A clear acrylic lid slides front to back on top of a trough 55 mm long, and must neither lift nor swing. Each side of the trough has a groove 3.5 mm high and 3 mm deep along its full length, its upper edge 3 mm below the lid's underside; the lid overhangs each side by 17.5 mm. The part joins the lid to that groove. When the lid is pushed home, a spring contact 93 mm off centre resists with up to 12 N. Buffer splashes dry to salt in the groove. Two per lid make 400 a year.

The off-centre contact tries to swing the lid with 12 x 93 = 1,100 N mm, so the guide should be as long as the trough allows: 55 mm. I mill it from clear acrylic, which cements to the lid.

Its section is an L, 8 wide and 6.2 high. The upright is 5 wide, for 275 mm² of cement under the lid. The hook at its foot reaches 3 mm inward and is 2.9 thick, so it has 0.3 mm above and below in the groove. Dried salt or a slightly thick cement line then doesn't jam it.

The hook's two ends are chamfered by 2 mm in plan, to find the groove when the lid is offered up from the rear. Both ends are alike, so the same rail turned end for end fits the other side.

The part in build123d (millimetres):

```python
"""Lid rail. It hooks into the trough's side, so that the lid can neither lift nor swing; the hook's tip is at x = 0."""

from build123d import *

GROOVE_W, GROOVE_DEPTH, SLIDE_PLAY, SLIDE_LEAD, LIP_T, RAIL_W = 3.5, 3, 0.3, 2, 3, 8
HOOK_T = GROOVE_W - 2 * SLIDE_PLAY
RAIL_H = LIP_T + SLIDE_PLAY + HOOK_T
TROUGH_D = 55
UP = (Align.CENTER, Align.CENTER, Align.MIN)

with BuildPart() as rail:
    with BuildSketch() as plan:
        Rectangle(RAIL_W, TROUGH_D, align=(Align.MIN, Align.CENTER))
        chamfer(plan.vertices().group_by(Axis.X)[0], SLIDE_LEAD)
    extrude(amount=RAIL_H)
    with Locations((0, 0, HOOK_T)):
        Box(2 * GROOVE_DEPTH, TROUGH_D, RAIL_H, align=UP, mode=Mode.SUBTRACT)

result = rail.part
```
